- What it does: a cart of up to 500 kg stands on two of these, on the lifting deck of a driverless hospital vehicle. They must keep it from sliding when the vehicle stops at up to 0.42 g.
- Where: on a stainless deck sheet 1,117 mm long, above a steel tube 50 mm wide.
- Five screws hold the sheet on the strip's centre line, at 0, ±240 and ±480 mm from its middle. Their heads are 7.6 mm wide and 2.2 mm high, must stay reachable, and must not touch the cart.
- The cart may rest on two cross members only 30 mm wide, so 1.72 kN can stand on 30 mm of strip when its mass is off centre.
- The deck's surface is 30 mm below the cart when it drives in; 25 mm of that must stay free.
- Oil, cleaning agents, food fat. 240 a year.

Grip comes first: rubber on a painted or steel cart frame gives a friction of about 0.6, against the 0.42 needed. Nitrile rubber is chosen because it stands oil and fat. Wet grip has to be tried.

The strip is 45 mm wide, so it lies wholly over the tube and the thin deck sheet does not bend under load. At 1,110 mm it runs nearly the full length, wherever a cart's cross members happen to be.

On 30 mm of strip, 1,720 N is 1.3 MPa. A hard grade, 80 Shore A, gives only some tenths of a millimetre under that. With 4 mm of thickness the screw heads then stay more than 1 mm below the cart, and the drive-in gap remains 26 mm.

Five 10 mm holes leave the heads free for a key, so the deck sheet comes off with its strips still bonded on. The laser cuts outline and holes from flat sheet, without a die.

The model, in CadQuery:

```python
"""Deck strip. Rubber grips the cart with a friction of 0.6, and the hardest stop is 0.42 g."""

import cadquery as cq

STRIP_W = 45
STRIP_L = 1110
STRIP_T = 4
STRIP_SCREW_YS = (-480, -240, 0, 240, 480)

strip = (
    cq.Workplane("XY")
    .rect(STRIP_W, STRIP_L)
    .extrude(STRIP_T)
    .edges("|Z")
    .fillet(2)
    .faces(">Z")
    .workplane(origin=(0, 0, STRIP_T))
    .pushPoints([(0, y) for y in STRIP_SCREW_YS])
    .hole(10)  # the heads of the deck sheet's screws lie sunk in these
)

result = strip
```
